Two plastic housing halves have to be closed for good, from one side only, since the far side must show no hole. This fastener does it at two places in each pole, and one part should serve both.

Measured from the seam, the near half has its head seat at 8.4 mm in one place and 10 mm in the other, at the bottom of a 4.5 mm well. A 2.5 mm clearance bore leads on from there. The far half has a blind hole of 2.28 mm, usable to 5.9 mm beyond the seam in the first place and 4.3 mm in the second.

When a terminal screw is tightened to 3 N m, its 10 mm long cage can push the halves apart with up to 300 N, shared with other fasteners nearby. Indoors; 240,000 a year.

A blind hole rules out anything that is set from behind, so this is a drive rivet: pushed in from the head side, it holds by its grip in the plastic. Brass C260 heads cold without cracking and does not rust.

One length of 14 mm under the head suits both places. It reaches 5.6 mm past the seam in the first and 4.0 mm in the second, short of the bottom each time. The shank is 2.3 mm, a light press in the 2.28 mm hole. The tip is also knurled to 2.4 mm over the teeth, drawn plain here, which still passes the 2.5 mm bore. The last 0.8 mm tapers to 1.7 mm to find the hole.

The head, 4.2 mm across and 1 mm high with a dished top, sits in the 4.5 mm well. Even the whole 300 N would stress the shank to only 72 MPa. The grip in the plastic is the limit, and must be tested.

CAD program (OpenSCAD, mm):

```openscad
// Short rivet. z = 0 is the underside of the head, 8.4 or 10 mm before the seam; the shank points to -Z.

$fn = 96;

RIVET_D = 2.3;
RIVET_HEAD = [4.2, 1];  // diameter, height
SHORT_RIVET_L = 14;

module rivet_profile(length) {
    r = RIVET_D / 2;
    head = RIVET_HEAD[0];
    high = RIVET_HEAD[1];

    polygon([
        [0, -length],
        [r - 0.3, -length],
        [r, 0.8 - length],
        [r, 0],
        [head / 2, 0],
        [head / 2, high - 0.3],
        [head / 2 - 0.3, high],
        [r - 0.1, high],
        [r - 0.5, 0.3],
        [0, 0.3]
    ]);
}

module rivet(length) {
    rotate_extrude()
        rivet_profile(length);
}

rivet(SHORT_RIVET_L);
```
